Please design the cover for the service opening in the back of a mains-powered docking station. A technician removes it to reach water hoses and low-voltage plugs.

Take the centre of the opening, on the outer face of its frame, as datum. The opening is 270 mm wide and 82 mm high, with 3 mm corner radii, and narrows inward by 1° per side. The frame is about 2.3 mm wide. Four 6 mm bosses end flush with it at x ±140, z ±33 mm, with pilots for 2.9 mm thread-forming screws.

The station may stand against a wall, so nothing, screw heads included, may project more than 5 mm. The floor is 55 mm below the datum and the upper housing 57 mm above it.

The cover carries no load beyond handling. It is part of the appliance's enclosure and must not feed a fire. We need 50,000 a year.

This is a flat closure that must locate itself and stay thin. I mould it in ABS V0, which suits the enclosure's fire duty.

The plate is 2 mm thick. With a screw head of about 2.4 mm it projects 4.4 mm, inside the 5 mm allowed. It measures 288.8 × 86.8 mm, so it covers the frame all round and reaches past the bosses at both ends. Four 3.2 mm holes match them.

A rim on the inner face, 1.5 mm thick and 3 mm deep, enters the opening with 0.4 mm of clearance per side at its mouth. It holds the cover in place while the screws are started, and stiffens the long plate. The rim is a closed ring with rounded corners, so it goes in without catching. Plate and rim both form along the opening direction, so the mould needs no slides.

CAD program (CadQuery, mm):

```python
"""Service cover. The brief's datum lies at (0, 240, 55); +y points out of the station's back, and +z up."""

import cadquery as cq


def both(*spots):
    """Each spot, and its twin across the middle plane."""
    return [(side * x, y) for x, y in spots for side in SIDES]


SIDES = (1, -1)
WALL = 2
CLEAR = 3.2
BASE_BACK = 234
HATCH, HATCH_Y, HATCH_SCREWS = (-135, 135, 14, 96), BASE_BACK + 6, both((140, 22), (140, 88))  # x and z


def pad(x0, x1, z0, z1, r, a, b, grow=0):
    """A block from y = a to y = b with rounded corners, its outline grown all round."""
    return (
        cq.Workplane("XZ", origin=((x0 + x1) / 2, a, (z0 + z1) / 2))
        .rect(x1 - x0 + 2 * grow, z1 - z0 + 2 * grow)
        .extrude(a - b)
        .edges("|Y")
        .fillet(r + grow)
    )


plate = pad(HATCH[0] - 7, HATCH[1] + 7, *HATCH[2:], 3, HATCH_Y, HATCH_Y + WALL, grow=2.4)
rim = pad(*HATCH, 3, HATCH_Y, HATCH_Y - 3, grow=-0.4).cut(pad(*HATCH, 3, HATCH_Y, HATCH_Y - 3, grow=-1.9))
holes = (
    cq.Workplane("XZ", origin=(0, HATCH_Y, 0))
    .pushPoints(HATCH_SCREWS)
    .circle(CLEAR / 2)
    .extrude(-WALL)
)

cover = plate.union(rim).cut(holes)

result = cover
```
